Cables for a robot's gripper run along the outside of the arm. Three of these parts, all alike, hold them at a distance from the arm's tubes.

Measured from the flat platform that each stands on:

- Platform: 52 × 38 mm, with four 3.4 mm holes at ±18 and ±13.6 mm; screws come from below.
- The line of the cables runs 44 mm above it, along the 38 mm side.
- What passes through is a corrugated conduit or a smooth tube, up to 35 mm outside. The conduit is pushed in from the rear, the tube from the front.
- A thin keeper plate that drops into a groove of conduit or tube is screwed to the rear, by two screws 14.5 mm above the line and 14.5 mm to each side.
- At one place an end piece is screwed to the front as well, by four screws at ±14.5 mm round the line.
- People brush against it: rounded, no loose hardware.

6,000 a year are needed.

PA6 is tough and takes thread-forming screws directly, so no inserts are needed. At 6,000 a year it is moulded, as a hollow box open at the foot with 3 mm walls.

A base of 52 × 38 mm and 18 mm high fits the platform and holds four screw posts. From it rises a narrower arch, 46 × 26 mm at its foot and 67 mm high, rounded by 14 mm at the top. The walls lean by 1° so that the core draws out downward. The base's upper outer edge, 18 mm above the platform, is rounded by 1 mm: left sharp, it would scrape people who brush against it.

The 35.4 mm bore goes only through the front and rear walls, and a slide in the mould forms it. A 35 mm tube passes with 0.2 mm all round. At the rear the bore opens by about 0.6 mm all round, which leads the conduit in.

Behind the walls, round ribs back up the screws for keeper and end piece. Their 2.4 mm holes are drilled after moulding. All six are drilled in every piece, so one type serves all three places.

The part in build123d (millimetres):

```python
"""Conduit holder."""

import math
from build123d import *

MOULD_DRAFT = 1
CONDUIT_HEIGHT = 112
HOLDER_BORE = 35.4  # the conduit slides in
PLATFORM_TOP = 68
HOLDER_WALL = 3
HOLDER_BOX, HOLDER_ARCH, HOLDER_CORNER, HOLDER_EDGE, ARCH_R = (52, 38, 18), (46, 26, 67), 5, 1, 14
HOLDER_SCREWS = [(x, y) for x in (-18, 18) for y in (-13.6, 13.6)]
WALL_SCREWS, WALL_RIB, TAPPING_HOLE = [(x, y) for y in (14.5, -14.5) for x in (-14.5, 14.5)], 3.2, 2.4  # of strain relief and keeper


def tan(angle):
    return math.tan(math.radians(angle))


def top(z):
    return Plane.XY.offset(z)


def under(z):
    """A face that looks down. Its Y is mirrored."""
    return Plane((0, 0, z), x_dir=(1, 0, 0), z_dir=(0, 0, -1))


def broken(corners):
    """An outline whose corners (u, v, chamfer) are broken."""
    points = []
    for before, (u, v, *edge), after in zip(corners[-1:] + corners, corners, corners[1:] + corners[:1]):
        for other in (before, after) if edge else ():
            share = edge[0] / math.dist((u, v), other[:2])
            points.append((u + (other[0] - u) * share, v + (other[1] - v) * share))
        points += [] if edge else [(u, v)]
    return points


def half_section(profile):
    """The sketch of a turned outline (radius, z, chamfer)."""
    with BuildSketch(Plane.XZ) as section:
        Polygon(*broken(profile), align=None)
    return section.sketch


def holes(face, points, d, depth):
    """Drills into a face of the part that is being built."""
    with Locations(*[face.location * Pos(*point) for point in points]):
        Cylinder(d / 2, depth, align=(Align.CENTER, Align.CENTER, Align.MAX), mode=Mode.SUBTRACT)


def drafted_block(length, width, corner, z_root, z_tip, draft=MOULD_DRAFT):
    """A block with round upright corners that narrows from z_root to z_tip."""
    with BuildPart() as part:
        with BuildSketch(top(z_root) if z_tip > z_root else under(z_root)):
            RectangleRounded(length, width, corner)
        extrude(amount=abs(z_tip - z_root), taper=draft)
    return part.part


def holder_body(inset=0):
    """The box with the arch on it; with inset, the room in them. The conduit runs along Y."""
    foot = -bool(inset)
    with BuildPart() as base:
        add(drafted_block(HOLDER_BOX[0] - 2 * inset, HOLDER_BOX[1] - 2 * inset, HOLDER_CORNER - inset, foot, HOLDER_BOX[2] - inset))
        if not inset:  # people brush against this edge
            fillet(base.edges().group_by(Axis.Z)[-1], HOLDER_EDGE)
    with BuildPart() as body:
        with BuildSketch(top(foot)):
            Rectangle(HOLDER_ARCH[0] - 2 * inset, HOLDER_ARCH[1] - 2 * inset)
        extrude(amount=HOLDER_ARCH[2] - inset - foot, taper=MOULD_DRAFT)
        fillet(body.edges().group_by(Axis.Z)[-1].filter_by(Axis.Y), ARCH_R - inset)
        fillet([e for e in body.edges() if e.center().Z > 1], HOLDER_WALL + 1 - inset)
        add(base.part)
    return body.part


def holder_wall(side):
    """The front (1) or rear (-1) wall of a holder, round the conduit; its Y points up."""
    high = CONDUIT_HEIGHT - PLATFORM_TOP
    return Plane((0, side * (high * tan(MOULD_DRAFT) - HOLDER_ARCH[1] / 2), high), x_dir=(side, 0, 0), z_dir=(0, -side, tan(MOULD_DRAFT)))


def holder_inside():
    """Ribs behind the walls take the screws of strain relief and keeper."""
    with BuildPart() as inside:
        add(holder_body(HOLDER_WALL))
        with Locations(*HOLDER_SCREWS):
            Cone(3, 3.25, HOLDER_BOX[2] - 2, align=(Align.CENTER, Align.CENTER, Align.MIN), mode=Mode.SUBTRACT)
            Cone(1.2, 1.08, 12, align=(Align.CENTER, Align.CENTER, Align.MIN))
        wall, (x, y) = holder_wall(-1).origin, WALL_SCREWS[1]
        foot = wall.Z - y - WALL_RIB
        with Locations(top(foot)), GridLocations(2 * x, 2 * (wall.Y - HOLDER_WALL), 2, 2):
            Cone(WALL_RIB - 0.6, WALL_RIB, HOLDER_ARCH[2] - foot, align=(Align.CENTER, Align.CENTER, Align.MIN), mode=Mode.SUBTRACT)
    return inside.part


def conduit_way(length=HOLDER_ARCH[1]):
    """The bore through a holder, with a lead-in at its rear."""
    r, wall = HOLDER_BORE / 2, holder_wall(-1).origin
    with BuildPart() as way:
        revolve(half_section([(0, -HOLDER_ARCH[1] / 2 - 2), (r, -HOLDER_ARCH[1] / 2 - 2), (r, wall.Y - 1.2), (r + 0.9, wall.Y + 0.6), (r + 0.9, length), (0, length)]), Axis.Z)
    return Pos(0, 0, wall.Z) * Rot(-90, 0, 0) * way.part


with BuildPart() as holder:
    add(holder_body())
    add(holder_inside(), mode=Mode.SUBTRACT)
    add(conduit_way(), mode=Mode.SUBTRACT)
    holes(holder_wall(1), WALL_SCREWS, TAPPING_HOLE, 10)
    holes(holder_wall(-1), WALL_SCREWS[:2], TAPPING_HOLE, 10)

result = holder.part
```
